- Covers the front of a soccer robot's chest and the wiring behind it.
- Datum: the axis about which the trunk bows; the chest's flat front is 24 ahead of it.
- Chest frame: 110 wide, from 14 below to 96 above the axis.
- Support: a foam pad 100 wide, from 61 to 81 above the axis. Its face stands 10 in front of the frame.
- Below, a fixed belly strip ends 17 under the axis, in nearly the same plane as the cover.
- The trunk bows 70 degrees forward and turns 45 degrees each way. The waist's metal parts then come up behind the cover's lower end, and it must not stop them.
- Falls on carpet; must come off for service.
- Yearly need: five.

To hide the waist, the cover has to reach below the bowing axis, and there the metal parts meet it in a deep bow. A stiff sheet would stop the trunk, so I use 1 mm leather, whose hem folds out of the way and falls back.

It is cut 120 mm wide, 5 mm past the frame on each side. A 39 mm flat takes the pad at its upper end. Below that, the leather curves gently inward at 500 mm radius through 6.4 degrees, which brings the hem in by 3.3 mm of the 10 available. The hem ends about 16 mm under the axis, just above the belly strip, so the two meet without overlapping.

The top turns in at 30 mm radius through 22 degrees, which brings its edge about 3 mm nearer to the frame. The whole cover is about 110 mm high. It is held only at the pad, so the lower part stays free to move.

The part in OpenSCAD (millimetres):

```openscad
// Chest cover. x runs up from the middle of the flat that lies on the pad.

$fn = 96;

SHELL = 1;

COVER_HALF = 60;
COVER_FLAT = [126, 165];
COVER_LOWER = [500, 6.4, 2];
COVER_UPPER = [30, 22, 2];

ARC_STEPS = 24;

function polar(r, angle, centre = [0, 0]) = centre + r * [cos(angle), sin(angle)];

function reversed(points) = [for (i = [len(points) - 1 : -1 : 0]) points[i]];

function flipped(points) = [for (p = points) [-p[0], p[1]]];

// One face of a bend, at radius q, from the end of the base to the end of the flat.
function bend_face(base, bend, thickness, q) =
    let (
        centre = [base / 2, thickness + bend[0]],
        arc = [for (i = [0 : ARC_STEPS]) polar(q, -90 + bend[1] * i / ARC_STEPS, centre)]
    )
    concat(arc, [polar(bend[2], bend[1], arc[ARC_STEPS])]);

// The section of a sheet that lies on y = 0 about x = 0 and folds up at both ends: [inside radius, angle, flat] for each bend.
module bent(base, before, after, thickness) {
    polygon(concat(
        bend_face(base, after, thickness, after[0] + thickness),
        reversed(bend_face(base, after, thickness, after[0])),
        flipped(bend_face(base, before, thickness, before[0])),
        reversed(flipped(bend_face(base, before, thickness, before[0] + thickness)))
    ));
}

module cover() {
    rotate([90, 0, 0])
        linear_extrude(height = 2 * COVER_HALF, center = true)
            bent(COVER_FLAT[1] - COVER_FLAT[0], COVER_LOWER, COVER_UPPER, SHELL);
}

cover();
```
